- Joins a stepper motor to a peristaltic pump's removable head, and keeps them in line.
- Datum: motor axis, and the front face of a 1.5 mm steel wall; forward is positive.
- Motor: NEMA 23, flush with the datum face in a 58 mm square window. Pilot 38.1 × 1.6 mm, four 5 mm holes on a 47.14 mm square.
- Wall: 5 mm holes at (±35, 14) and (±35, −23).
- Head: its back sits at 28 mm. It brings M4 screws at (±32, 29) and (±32, −13.5), reaching 7 mm in, and reamed holes for 4 mm pins at (±22, 0).
- A 20 mm coupling turns on the axis.
- Housing: window 81 × 67 mm with corners of 6.5 mm radius, centred 2 mm above the axis, rear rim at 16.5 mm. Foam 3 mm thick seals it at 2 mm.
- Load: 40 N downward, 54 mm forward.
- Spilled water and ethanol must drain outside.
- Yearly need: 2,000.

Motor and head must share one axis, so one block locates both. I mill it from aluminium bar: at 2,000 a year a casting die would hardly pay. The bore is made first and centres the second set-up, which keeps pilot and pins in line.

- **Body:** 90 × 76 mm and 28 mm deep, the distance from wall to head.
- **Nose:** 80 × 66 mm, so it passes the window with 0.5 mm all round. The 5 mm shoulder behind it lies at 14.5 mm and squeezes the foam to 2 mm.
- **Fits:** a 38.15 mm recess takes the motor's pilot, and 3.98 mm holes grip the pins. The 24 mm bore clears the coupling by 2 mm.
- **Threads:** M4, 11 mm deep. About the lower edge, the load pulls the upper wall screws with 40 × 54 / 50 = 43 N.
- **Drain:** a 16 × 1.5 mm groove leads from the bore down the front face, ahead of the seal.

The part in CadQuery (millimetres):

```python
"""Motor mount.

From the motor axis, x runs across, y up and z forward. The wall's front face lies at z = -54.
MOTOR_Y, TUBE_Y and SHOULDER_Y count rearward from a plane 22 mm ahead of that face.
"""

import cadquery as cq

SIDES = (-1, 1)
MOTOR_Y = 22
TUBE_Y = -32
BACK_FACE = -26
HEAD_SCREWS = [(s * 32, v) for s in SIDES for v in (29, -13.5)]
DOWELS = [(s * 22, 0) for s in SIDES]
MOTOR_Z = TUBE_Y - MOTOR_Y
MOTOR_PITCH = 47.14
PILOT_D = 38.1
MOTOR_SCREWS = [(i * MOTOR_PITCH / 2, j * MOTOR_PITCH / 2) for i in SIDES for j in SIDES]
MOUNT, MOUNT_V, MOUNT_BORE, TAP_DEPTH, WEEP = (90, 76), 2, 24, 11, (16, 1.5)
NOSE = (80, 66)
NOSE_R = 6
SHOULDER_Y = 7.5
MOUNT_SCREWS = [(s * 35, v) for s in SIDES for v in (14, -23)]


def rods(d, start, depth, points=((0, 0),)):
    return cq.Workplane("XY", origin=(0, 0, start)).pushPoints(points).circle(d / 2).extrude(depth)


nose = (
    cq.Workplane("XY", origin=(0, MOUNT_V, MOTOR_Z))
    .rect(*NOSE)
    .extrude(BACK_FACE - MOTOR_Z)
    .edges("|Z")
    .fillet(NOSE_R)
)
mount = (
    cq.Workplane("XY", origin=(0, MOUNT_V, MOTOR_Z))
    .rect(*MOUNT)
    .extrude(MOTOR_Y - SHOULDER_Y)
    .union(nose)
)

# the bore drains down this groove
weep = cq.Workplane("XY", origin=(0, -MOUNT[1] / 4, BACK_FACE)).rect(WEEP[0], MOUNT[1] / 2).extrude(-WEEP[1])
mount = (
    mount.cut(weep)
    .cut(rods(MOUNT_BORE, MOTOR_Z, BACK_FACE - MOTOR_Z))
    .cut(rods(PILOT_D + 0.05, MOTOR_Z, 2))
)

for z, way, holes in ((BACK_FACE, -1, HEAD_SCREWS), (MOTOR_Z, 1, MOTOR_SCREWS + MOUNT_SCREWS)):  # tapped M4
    mount = mount.cut(rods(4, z, way * TAP_DEPTH, holes))
    mount = mount.cut(rods(3.3, z, way * (TAP_DEPTH + 3), holes))
mount = mount.cut(rods(3.98, BACK_FACE, -10, DOWELS))

result = mount
```
